- The moving jaw of a slim adjustable wrench: it closes on 10 to 36 mm hexagons and must stay parallel to the fixed jaw.
- Datum: own gripping face y = 0, head's front x = 0, mid-plane z = 0; blade towards −x.
- Guide in the head: slot 3.6 mm wide to x = 4.6, then 7.3 mm wide to x = 12.15, back corners R3.05.
- Worm: axis x = 16.3 along y, left hand, one start, lead 3.95, 20° flanks, Ø13.2 crest, Ø9.2 root. With the jaw closed it spans y = −32.5 to −15.3, and the rack must still reach it. A Ø8 track, blind at one end, must stop the jaw at 39 mm through a contact centred at y = 13.
- When closed, a 3.6 mm slot in the fixed jaw is free below y = x + 7.5. Beside the slot, a 45° bevel from (−5.5, 0) to (0, −5.5), R3.3 at both ends, fills the corner between the fixed jaw's face and the head's front; the moving jaw must clear it.
- Underside flush with the fixed jaw's: z = −6.1 at x = 0, rising 6° towards the tip. At most 5 mm thick beside the nut.
- Scale on the head's upper face, its zero at y = −12.5.
- Load: 3.3 kN along −y at x = −21. 30,000 a year.

The load tips the jaw as well as pushing it, so the slide is long: 14.5 mm above the gripping face to 21 mm below. Its square far end bears on the guide's lips while the shoulder bears on the head's front, 34 mm apart. Slide and web are 7.2 and 3.5 mm thick, which leaves 0.1 mm of play.

It is forged in 42CrMo4, milled and hardened, then ground on web and slide. The 4.5 mm blade deepens from its tip to 16 mm at the step, as the bending grows.

The rack's tips stop at x = 11.5, 0.2 mm short of the worm's root. Only the last tooth, centred at y = 13, reaches x = 12.1; it runs in the deeper track and meets its end. The teeth are open at both sides for the cutter.

A gusset, 3.5 mm thick like the web, joins blade and slide. It enters the fixed jaw's slot on closing. A triangle 0.15 mm deep points at the scale.

The part in CadQuery (millimetres):

```python
"""Sliding jaw. y = 0 is its gripping face."""

import cadquery as cq
from math import asin, cos, degrees, pi, radians, sin, tan

HEAD_T, TAPER = 12.2, 6  # thickness at the front; slope of each ground face
BLADE_T, TIP_X = 4.5, -34.6  # the blades lie flush with the lower face
STEP_X, STEP_R = -8.5, 2.3
THROAT_R = 3.3
DRAFT, EDGE_R = 5, 1.2
FACE_STOCK, UNDER_STOCK, STOCK = 1.2, 0.45, 1.8  # on the forgings; they are located by the lower face, which is only ground
SCALE_Y = -12.5
TICK_ANGLE = 60
POINTER_L, POINTER_W, POINTER_DEPTH = 2.3, 1.5, 0.15
GUIDE_X, GUIDE_H, SLOT_H = 4.6, 7.3, 3.6  # x of the shoulders
PLAY = 0.05  # a side
SLIDE_CHAMFER = 0.4
BACK_R, WEB_R = 3, 0.38  # the slide's back; the web's roots
SLIDE_X, SLIDE_H, WEB_H = GUIDE_X + PLAY, GUIDE_H - 2 * PLAY, SLOT_H - 2 * PLAY
SHOULDER = 6.9  # the sliding jaw's chamfer
GUSSET_Y, SLIDE_END_Y = 5, 14.5  # where its web's slanted edge crosses x = 0; the slide's square end
MODULE, FLANK, BACKLASH, TIP_GAP = 1.25, 20, 0.15, 0.2
WORM_X = 16.3
WORM_D = 13.2
PITCH_D = WORM_D - 2 * MODULE
ROOT_D = 9.2  # stub teeth: they leave a stout wall round the pin, in the worm and behind the guide
LEAD_ANGLE = degrees(asin(MODULE / PITCH_D))
LEAD = pi * MODULE / cos(radians(LEAD_ANGLE))
PITCH_X = WORM_X - PITCH_D / 2
RACK_X = WORM_X - ROOT_D / 2 - TIP_GAP
STOP_Y = 13
STOP_X = RACK_X + 0.6
GAPS_Y = [STOP_Y + (0.5 - k) * LEAD for k in range(10)]


def slope(angle):
    return tan(radians(angle))


def both_sides(corners):
    return [*((x, -y, r) for x, y, r in corners), *reversed(corners)]


def face_z(x):
    return HEAD_T / 2 + x * slope(TAPER)


FACE = cq.Plane((0, 0, face_z(0)), (1, 0, slope(TAPER)), (-slope(TAPER), 0, 1))
# seen from the side: x along the blade's upper face, y out of it
BLADE = cq.Plane((0, 0, BLADE_T / cos(radians(TAPER)) - face_z(0)), (1, 0, -slope(TAPER)), (0, -1, 0))
STEP = BLADE.toLocalCoords(cq.Vector(STEP_X, 0, face_z(STEP_X)))
JAW_OUTLINE = [
    (TIP_X, STOCK, 1.7), (TIP_X, -2, 1.7), (-18.2, -14.4, 60), (6.5, -21, 30), (STOP_X + FACE_STOCK, -21, 2),
    (STOP_X + FACE_STOCK, SLIDE_END_Y + STOCK, 2), (3, SLIDE_END_Y + STOCK, 3), (-6, STOCK, 3)]
JAW_EDGE = [(-40, 0, 0), (-GUSSET_Y, 0, THROAT_R), (1, GUSSET_Y + 1, 12), (SLIDE_X - 1, SLIDE_END_Y, 0), (15, SLIDE_END_Y, 0)]
JAW_SHOULDER = [(-SHOULDER - 3, 3), (-PLAY, PLAY - SHOULDER), (-PLAY, -30)]
POINTER = [(-0.2, SCALE_Y), (-POINTER_L, SCALE_Y + POINTER_W / 2), (-POINTER_L, SCALE_Y - POINTER_W / 2)]
SLIDE_SECTION = both_sides([(SLIDE_X, SLIDE_H / 2 - SLIDE_CHAMFER, 0), (SLIDE_X + SLIDE_CHAMFER, SLIDE_H / 2, 0), (STOP_X, SLIDE_H / 2, BACK_R)])
UPPER_DIE = [(-40, 3.7, 0), (STEP_X - 5.2, 1.7, 3), (STEP_X - 1.9, face_z(STEP_X - 1.9) + FACE_STOCK, 2)]  # the step to the blade is forged
LOWER_DIE = [(-40, face_z(-40) + UNDER_STOCK, 0)]


def outline(plane, corners):
    """A closed wire from corners with their radii."""
    wire = cq.Workplane(plane)
    points = [cq.Vector(x, y) for x, y, _ in corners]
    for k, (_, _, r) in enumerate(corners):
        corner = points[k]
        before = (points[k - 1] - corner).normalized()
        after = (points[(k + 1) % len(points)] - corner).normalized()
        half = before.getAngle(after) / 2
        start = corner + before * (r / tan(half))
        wire = wire.lineTo(start.x, start.y) if k else wire.moveTo(start.x, start.y)
        if r:
            middle = corner + (before + after).normalized() * (r / sin(half) - r)
            wire = wire.threePointArc(middle, corner + after * (r / tan(half)))
    return wire.close()


def drafted(plan, top, draft=DRAFT, edge_r=EDGE_R):
    """What lies above a parting at z = 0: its plan, with draft, under the side line top, with rounded edges."""
    above = outline("XZ", [*top, (top[-1][0], 12, 0), (top[0][0], 12, 0)]).extrude(100, both=True)
    body = outline("XY", plan).extrude(9, taper=draft).cut(above)
    upper = [e for f in body.faces().vals() if f.normalAt().z > 0.5 for e in f.Edges()]
    rim = [e for e in upper if sum(e.isSame(other) for other in upper) == 1]
    return body.newObject(rim).fillet(edge_r)


def forged(plan, ridge_x, behind):
    """Both halves of a forging; behind is the side line that they share beyond the head's ridge."""
    lower = drafted(plan, [*LOWER_DIE, (ridge_x + 0.9, face_z(ridge_x + 0.9) + UNDER_STOCK, 2), *behind])
    upper = drafted(plan, [*UPPER_DIE, (ridge_x, face_z(ridge_x) + FACE_STOCK, 2), *behind])
    return lower.mirror("XY").union(upper)


slide_z = SLIDE_H / 2 + FACE_STOCK
jaw = forged(JAW_OUTLINE, 1, [(4.5, slide_z, 3), (20, slide_z, 0)])

# the two ground faces and the step down to the blade
ground = cq.Workplane(FACE).box(120, 200, 5, centered=(True, True, False))
step = outline(BLADE, [(-50, 0, 0), (STEP.x, 0, STEP_R), (STEP.x, 8, 0), (-50, 8, 0)]).extrude(100, both=True)
jaw = jaw.cut(ground).cut(ground.mirror("XY")).cut(step)

jaw = jaw.cut(outline("XY", [*JAW_EDGE, (15, 20, 0), (-40, 20, 0)]).extrude(10, both=True))

# leave the web
channel = (
    cq.Workplane("XY", origin=(0, 0, WEB_H / 2))
    .polyline([*JAW_SHOULDER, (SLIDE_X, -30), (SLIDE_X, 20), (JAW_SHOULDER[0][0], 20)])
    .close()
    .extrude(10)
    .faces("<Z")
    .edges()
    .fillet(WEB_R)
)
jaw = jaw.cut(channel).cut(channel.mirror("XY"))

# leaves the slide, with a flat along the tips of all teeth but the last
back = (
    outline("XZ", both_sides([(SLIDE_X, 10, 0), (20, 10, 0)]))
    .extrude(30, both=True)
    .cut(outline("XZ", SLIDE_SECTION).extrude(30, both=True))
)
tips = cq.Workplane("XY", origin=(RACK_X, GAPS_Y[1] - 40, 0)).box(2, 40, 10, centered=(False, False, True))
jaw = jaw.cut(back).cut(tips)

half, depth = (pi * MODULE / 2 + BACKLASH) / 2, 1.25 * MODULE
flank = [(x, half + x * slope(FLANK)) for x in (-depth, STOP_X - PITCH_X + 0.1)]
gap = (
    cq.Workplane("XY")
    .polyline([*((x, -y) for x, y in flank), *reversed(flank)])
    .close()
    .extrude(6, both=True)
    .rotate((0, 0, 0), (1, 0, 0), LEAD_ANGLE)
)
for y in GAPS_Y:
    jaw = jaw.cut(gap.translate((PITCH_X, y, 0)))

pointer = cq.Workplane(FACE).polyline(POINTER).close().extrude(-POINTER_DEPTH, taper=TICK_ANGLE / 2)
result = jaw.cut(pointer)
```
